In a small friction clutch, an acetal wheel is squeezed between two of these. They must turn with the hub while the wheel slips against them.

The hub is 14 mm in diameter, with one flat 6.2 mm from its centre along its whole length. The washers must slide along it, because a spring of 17.5 mm outside diameter pushes the stack together with 30 N against a circlip. The wheel's bore is 14.1 mm. Each washer carries 0.05 N m. Between spring and circlip there is 6 mm for the 4 mm wheel and both washers.

A reel flange, 78 mm across, turns on a parallel axis 48.4 mm from the hub's and overlaps the stack slightly in depth. The clutch runs dry. Two per clutch, eighteen clutches a year.

With 6 mm for the stack and 4 mm for the wheel, each washer is 1 mm thick. The reel's flange leaves 48.4 - 39 = 9.4 mm of radius, so I make the washer 18 mm across. It clears the flange by 0.4 mm and still covers the 17.5 mm spring.

The hole follows the hub with 0.1 mm of play: 14.2 mm round, with a flat 6.3 mm from the centre. That flat is the key. With the play taken up, the hub's corner bears on it 2.8 mm off the middle. At 0.05 N m it presses there with about 18 N, which a 1 mm edge takes.

The face must stay smooth, because rust or burrs would wear the acetal and change the slip torque. So I choose 304 stainless sheet, laser-cut and then tumbled to take the burr off. A laser cuts the D-shaped hole as easily as a round one, which a stock washer doesn't offer.

The model, in build123d:

```python
"""Slip washer."""

from build123d import *

HUB_D = 14
HUB_FLAT_X = 6.2
SLIP_WASHER_D, SLIP_WASHER_T, HUB_PLAY = 18, 1, 0.1


def slip_washer_sketch():
    with BuildSketch() as outline:
        Circle(SLIP_WASHER_D / 2)
        with BuildSketch(mode=Mode.SUBTRACT):
            Circle(HUB_D / 2 + HUB_PLAY)
            split(bisect_by=Plane.YZ.offset(HUB_FLAT_X + HUB_PLAY), keep=Keep.BOTTOM)
    return outline.sketch


outline = slip_washer_sketch()
with BuildPart() as washer:
    extrude(outline, SLIP_WASHER_T)

result = washer.part
```
